- Swivelling front support of a floor robot; it holds a small roller and helps the nose up door sills of 20 mm. The chassis's front chamfer meets a sill first and lifts the nose, so that a 20 mm sill reaches the caster about 17 mm up.
- Datum: the swivel axis, and heights above the floor.
- It turns in a round well, 47.2 mm in diameter at its mouth and 46.4 mm at its roof, which is 31 mm up. It bears on that roof.
- A fixed 5 mm steel stem comes down from the roof. Its 7 mm head has its upper face at 25.1 mm and keeps the caster from falling out.
- Roller: a barrel, 24 mm in diameter at its middle and 18 mm at its ends, 21.6 mm wide, 23.6 mm over its hubs, 8 mm behind the swivel axis. It turns on a 3 × 30 mm steel pin.
- The roller must come out without tools, for clearing hair.
- Load: at most 12 N standing, more in knocks.
- Wet, gritty floors. 100,000 a year.

The swivel turns on a steel stem in water and grit, and the pin has to snap in and out; acetal slides without grease and springs back. One two-plate mould forms the part.

Below 19 mm the outside is a cone that falls to 7 mm above the floor, so a sill that reaches it 17 mm up meets a slope of about 41° and not a wall. Above that the body is 44.5 to 44.7 mm across, about 1 mm clear of the well all round. Walls are about 1.8 mm; the cone's thins to about 1.1 mm low down toward the rear.

A central boss between the stem's head and the well's roof takes the load; its bore is 5.24 mm.

The pin lies in slots open from below. It bears on their roofs, and lips at both ends leave 2.55 mm for the 3 mm pin to snap past. Small windows let the mould form these lips without slides. Each hub has 0.4 to 0.5 mm of end room, which is what the draft leaves of the 0.6 mm drawn at floor level. The roller's rear comes within 2 mm of the outside, too little for a wall and clearance, so its slot runs out at the back.

The slot's front corners are rounded by 4 mm, which leaves about 0.35 mm to the edges of the roller's ends. Rounded by 6 mm, they would touch these edges, and the roller would not turn freely.

The model, in FreeCAD:

```python
"""Caster."""

import math
import FreeCAD as App
import Part
from FreeCAD import Vector

DRAFT = 0.7
COVE = 1
CASTER_TRAIL = 8
CASTER_R = 12
CASTER_WIDTH = 21.6
CASTER_BODY_R = 22.4
CASTER_ROOF = 31
STEM_D = 5
CASTER_CONE_Z = 19                          # its cone takes a sill over from the front chamfer
CASTER_HUB_R, CASTER_HUB_X, END_PLAY = 3.4, 11.8, 0.6      # at each end of a roller, where the stub of its gate turns
CASTER_PIN_D = 3
LIP_DROP = 0.6
LIP_GAP = 0.85


def slab(x0, x1, y0, y1, radius, z):
    if not radius:
        return Part.makePolygon([Vector(x, y, z) for x, y in ((x0, y0), (x1, y0), (x1, y1), (x0, y1), (x0, y0))])
    up = Vector(0, 0, 1)
    r = radius
    return Part.Wire([
        Part.makeLine(Vector(x0 + r, y0, z), Vector(x1 - r, y0, z)),
        Part.makeCircle(r, Vector(x1 - r, y0 + r, z), up, 270, 360),
        Part.makeLine(Vector(x1, y0 + r, z), Vector(x1, y1 - r, z)),
        Part.makeCircle(r, Vector(x1 - r, y1 - r, z), up, 0, 90),
        Part.makeLine(Vector(x1 - r, y1, z), Vector(x0 + r, y1, z)),
        Part.makeCircle(r, Vector(x0 + r, y1 - r, z), up, 90, 180),
        Part.makeLine(Vector(x0, y1 - r, z), Vector(x0, y0 + r, z)),
        Part.makeCircle(r, Vector(x0 + r, y0 + r, z), up, 180, 270),
    ])


def oblong(width, depth, at=(0, 0)):
    return at[0] - width / 2, at[0] + width / 2, at[1] - depth / 2, at[1] + depth / 2, 0


def both(points):
    """The points of the left side, then their mirror images in the opposite order."""
    return [*points, *((-p[0], *p[1:]) for p in reversed(points))]


def prism(sketch, start, end):
    """The sketch lies at start, and narrows by the draft toward end."""
    x0, x1, y0, y1, radius = sketch
    t = (end - start) * math.tan(math.radians(DRAFT))
    return Part.makeLoft([
        slab(x0, x1, y0, y1, radius, start),
        slab(x0 + t, x1 - t, y0 + t, y1 - t, radius - t if radius else 0, end),
    ], True, True)


def round_prism(radius, start, end, draft=DRAFT):
    height = end - start
    return Part.makeCone(radius, radius - height * math.tan(math.radians(draft)), height, Vector(0, 0, start))


def paired(shape):
    return [shape, shape.mirror(Vector(0, 0, 0), Vector(1, 0, 0))]


def halves(curve):
    """A closed wire of the curve's left half and its right half."""
    quarter = math.pi / 2
    return Part.Wire([curve.toShape(quarter, 3 * quarter), curve.toShape(3 * quarter, 5 * quarter)])


def caster_cone(inset):
    radius = CASTER_BODY_R - 0.15 - inset
    z = CASTER_CONE_Z + inset / 2
    ellipse = Part.Ellipse(Vector(0, 6.4, 7 + inset), 17.8 - inset / 2, 15 - inset / 2)
    circle = Part.Circle(Vector(0, 0, z), Vector(0, 0, 1), radius)
    skirt = Part.makeLoft([halves(ellipse), halves(circle)], True, True)
    return skirt.fuse(round_prism(radius, z, 27, -DRAFT))


def pin_seats(radius, y, z, start, end):
    """Slots from below for a pin along x: it bears on a roof, and lips at its ends hold it in."""
    middle = (start + end) / 2

    # the roof is round, and its sides open toward the bottom
    top_r, low_r = radius + 0.05, radius + 0.2
    lean = math.asin((low_r - top_r) / 8)
    c, s = math.cos(lean), math.sin(lean)
    x = start - 1
    right = Vector(x, y + top_r * c, z + top_r * s)
    left = Vector(x, y - top_r * c, z + top_r * s)
    low_right = Vector(x, y + low_r * c, z - 8 + low_r * s)
    low_left = Vector(x, y - low_r * c, z - 8 + low_r * s)
    section = Part.Wire([
        Part.Arc(right, Vector(x, y, z + top_r), left).toShape(),
        Part.makeLine(left, low_left),
        Part.makeLine(low_left, low_right),
        Part.makeLine(low_right, right),
    ])
    roof = Part.Face(section).extrude(Vector(middle - x, 0, 0))

    points = both([(radius + 0.2, z - 8), (radius + 0.1, z - radius - 1), (LIP_GAP * radius, z - LIP_DROP * radius), (radius + 0.05, z - 0.2 * radius), (radius + 0.2, z + 8)])
    section = Part.makePolygon([Vector(middle, y + p[0], p[1]) for p in points + points[:1]])
    lips = Part.Face(section).extrude(Vector(end - middle, 0, 0))

    depth = 2 * radius + 0.9
    window = Part.makeBox(0.9, depth, 16, Vector(middle - 0.45, y - depth / 2, z - 8))
    return [shape for part in (roof, window, lips) for shape in paired(part)]


def slot(wall):
    # its front corners clear the edges of the roller's ends
    return -CASTER_WIDTH / 2 - 0.5 - wall, CASTER_WIDTH / 2 + 0.5 + wall, CASTER_TRAIL - CASTER_R - 1 - wall, 40, 4 + wall


def hubs(wall):
    return oblong(2 * (CASTER_HUB_X + END_PLAY + wall), 2 * (CASTER_HUB_R + 0.7 + wall), (0, CASTER_TRAIL))


part = caster_cone(0).cut(caster_cone(1.8))
limit = caster_cone(0.9)
for shape, top in ((slot(1.6), 27), (oblong(33.5, 6.6, (0, CASTER_TRAIL)), CASTER_R + 3.4), (hubs(1.5), CASTER_R + CASTER_HUB_R + 2)):
    part = part.fuse(prism(shape, 7, top).common(limit))
part = part.fuse(round_prism(4.6, 26, CASTER_ROOF)).removeSplitter()

foot = [e for e in part.Edges if abs(e.CenterOfMass.z - 27) < 0.01 and isinstance(e.Curve, Part.Circle) and e.Curve.Radius < 5]
part = part.makeFillet(COVE, foot)

room = prism(slot(0), 0, 25.2)
room = room.makeFillet(COVE, [e for e in room.Edges if e.CenterOfMass.z > 25.19])
part = part.cut(room)
part = part.cut(prism(hubs(0), 0, CASTER_R + CASTER_HUB_R + 0.5))
part = part.cut(Part.makeCylinder(STEM_D / 2 + 0.12, 15, Vector(0, 0, 20)))
for seat in pin_seats(CASTER_PIN_D / 2, CASTER_TRAIL, CASTER_R, CASTER_HUB_X + END_PLAY, 15.2):
    part = part.cut(seat)

result = part.removeSplitter()
Part.show(result)
```
